- Main sheet of a housing for a motor driver, beside a lifting tower on a vehicle's deck. The same part serves left and right. 80 a year.
- Datum: the tower's outer face and the top of the deck plate that the housing stands on.
- The plate reaches 267 mm out from the tower and closes the housing's bottom. It allows a length of 524 mm.
- A separate 3 mm back sheet, 297 mm high, stands against the tower; the driver, 200 x 100 x 55 mm, hangs on it, centred 212 mm up. Two end sheets close the ends. All three stay in for good.
- A lid, 430 x 300 x 2 mm, closes the outer side, centred 167 mm up. A fitter must reach the driver's plugs through it.
- On one side of the vehicle a radio lead leaves high on the tower side through an M12 gland.
- Height limit: 400 mm.

With back and ends as separate sheets, what is left is a simple channel: outer wall, top, and a short lip down the tower side. That is one laser-cut blank of 3 mm S235 with two folds, open underneath where the deck plate closes it.

It is 267 mm deep, 357 mm high and 520 mm long. The folds have a 15 mm outer radius. The lip is 60 mm high and ends where the back sheet begins, so the two meet edge to edge for the weld.

The access opening is 380 x 260 mm, almost twice the driver's length, and the lid overlaps it by 25 mm at the ends and 20 mm above and below. Four M5 clinch nuts sit in the end strips, because 3 mm is thin for a thread that is used often. The lip has one 12.2 mm hole for the gland; on the other side of the vehicle a plug fills it, so one part serves both.

CAD program (CadQuery, mm):

```python
"""Box shell. x = 0 is the tower's outer face; z counts from the floor under the vehicle, so the deck plate's top is at BASE_Z = 523."""

import cadquery as cq


def grid(x, y):
    """Four points, mirrored about both axes."""
    return [(i * x, j * y) for j in (-1, 1) for i in (-1, 1)]


CLINCH = {5: (6.4, 8.7, 2), 6: (8.7, 11, 4)}  # self-clinching nuts in thin sheet: hole, body, height
DECK_Z = 500
WINDOW_R = 6
SWIVEL_Z, BASE_T = DECK_Z + 8, 15
BASE_Z = SWIVEL_Z + BASE_T
BASE_X = 543
BOX_X, BOX_Y, BOX_TOP_Z, BOX_T, BOX_R, BOX_SEAM_Z = 810, 260, 880, 3, 15, 820
BOX_OPENING = (380, 260)
BOX_DOOR_Z = 690
BOX_DOOR_SCREWS = grid(203, 120)
BOX_LEAD = (200, 845)
GLAND_HOLE = 12.2  # M12 cable gland


def block(x, y, z):
    """A box between two values on each axis."""
    return cq.Workplane("XY", origin=(x[0], y[0], z[0])).box(x[1] - x[0], y[1] - y[0], z[1] - z[0], centered=False)


BOX_W = BOX_X - BASE_X


def box_section(inset):
    """Section of a deck box across the vehicle, whose inner wall's outside is x = 0, over the box's full length."""
    return (
        block((inset, BOX_W - inset), (-BOX_Y, BOX_Y), (BASE_Z, BOX_TOP_Z - inset))
        .edges("|Y and >Z")
        .fillet(BOX_R - inset)
    )


door = cq.Workplane("YZ", origin=(BOX_W, 0, BOX_DOOR_Z))
opening = door.rect(*BOX_OPENING).extrude(-BOX_T).edges("|X").fillet(WINDOW_R)
door_nuts = door.pushPoints(BOX_DOOR_SCREWS).circle(CLINCH[5][0] / 2).extrude(-BOX_T)
gland = cq.Workplane("YZ").center(*BOX_LEAD).circle(GLAND_HOLE / 2).extrude(BOX_T)

result = (
    box_section(0)
    .cut(box_section(BOX_T))
    .cut(block((0, BOX_T), (-BOX_Y, BOX_Y), (BASE_Z, BOX_SEAM_Z)))  # the back is welded in here
    .cut(opening)
    .cut(door_nuts)
    .cut(gland)
)
```
